Each side of a robot's black skirt shows two X-shaped signal lights, and this part spreads their light. 400 a year.

The skirt is 3 mm thick there, with a flat inner face at least 160 mm across. Four lens-shaped openings lie on the diagonals, each 20.8 mm wide and reaching from 9.4 to 74.6 mm from the centre. The part is bonded to the inner face and should fill the openings, so that dirt finds no ledge.

Behind it comes a circuit board, 104 mm square, held by two M3 screws at 40 mm either side of the centre on the level axis. Its LEDs stand in rows along both diagonals, and single LEDs should not show as dots. The board must be replaceable. Passers-by may knock the light, and it is wiped with mild detergent.

Opal acrylic scatters the light through its whole thickness, so it needs no film or separate lens. It is routed from sheet, from both sides, which suits 400 a year without a mould.

The body is a disc 156 mm across and 8 mm thick. It reaches only 3.4 mm past the outer ends of the openings, so the broad fields between them carry the bond. Four leaves, 20 mm wide, rise 3.5 mm from it. They pass the 3 mm skirt and stand 0.5 mm proud, with 0.4 mm of play all round. Left open, this play would be a groove 3 mm deep round each leaf, and the proud edge a ledge of 0.5 mm, where dirt would settle. So once the part is bonded, the groove is filled from outside with neutral-cure silicone, sloped off from the skirt's face to the leaf's top edge. The silicone is of a grade that its maker allows on acrylic and ABS, as others can craze the routed edges.

From behind, two crossing slots 16 mm wide and 6 mm deep make room for the LEDs. Over them remain 2 mm of disc and 3.5 mm of leaf, 5.5 mm of opal material in all.

The two M3 threads go through the full 8 mm, between the slots. The board can be unscrewed while the diffuser stays bonded in the skirt.

CAD program (CadQuery, mm):

```python
"""Diffuser."""

import cadquery as cq

COVER_WALL = 3
PETAL_FROM = 10
PETAL_TO = 74
PETAL_W = 20
DIFFUSER_R = 78
DIFFUSER_T = 8
LED_ROOM = 6
LIGHT_SCREW = 40


def petals(height):
    """The four leaves of an X light."""
    middle = (PETAL_FROM + PETAL_TO) / 2
    leaf = (
        cq.Workplane("XY")
        .moveTo(PETAL_FROM - 5, 0)
        .threePointArc((middle, PETAL_W / 2), (PETAL_TO + 5, 0))
        .threePointArc((middle, -PETAL_W / 2), (PETAL_FROM - 5, 0))
        .close()
        .extrude(height)
        .edges("|Z")
        .fillet(4)
    )
    return [leaf.rotate((0, 0, 0), (0, 0, 1), angle) for angle in (45, 135, 225, 315)]


diffuser = cq.Workplane("XY").circle(DIFFUSER_R).extrude(-DIFFUSER_T)
for petal in petals(COVER_WALL + 0.5):  # silicone fills the play round the leaves once the part is bonded
    diffuser = diffuser.union(petal)

bottom = cq.Workplane("XY", origin=(0, 0, -DIFFUSER_T))
for angle in (45, 135):  # room for the LEDs
    diffuser = diffuser.cut(bottom.slot2D(2 * PETAL_TO - 6, 16, angle).extrude(LED_ROOM))

screws = bottom.pushPoints([(LIGHT_SCREW, 0), (-LIGHT_SCREW, 0)]).circle(3 / 2).extrude(DIFFUSER_T)
diffuser = diffuser.cut(screws)

result = diffuser
```
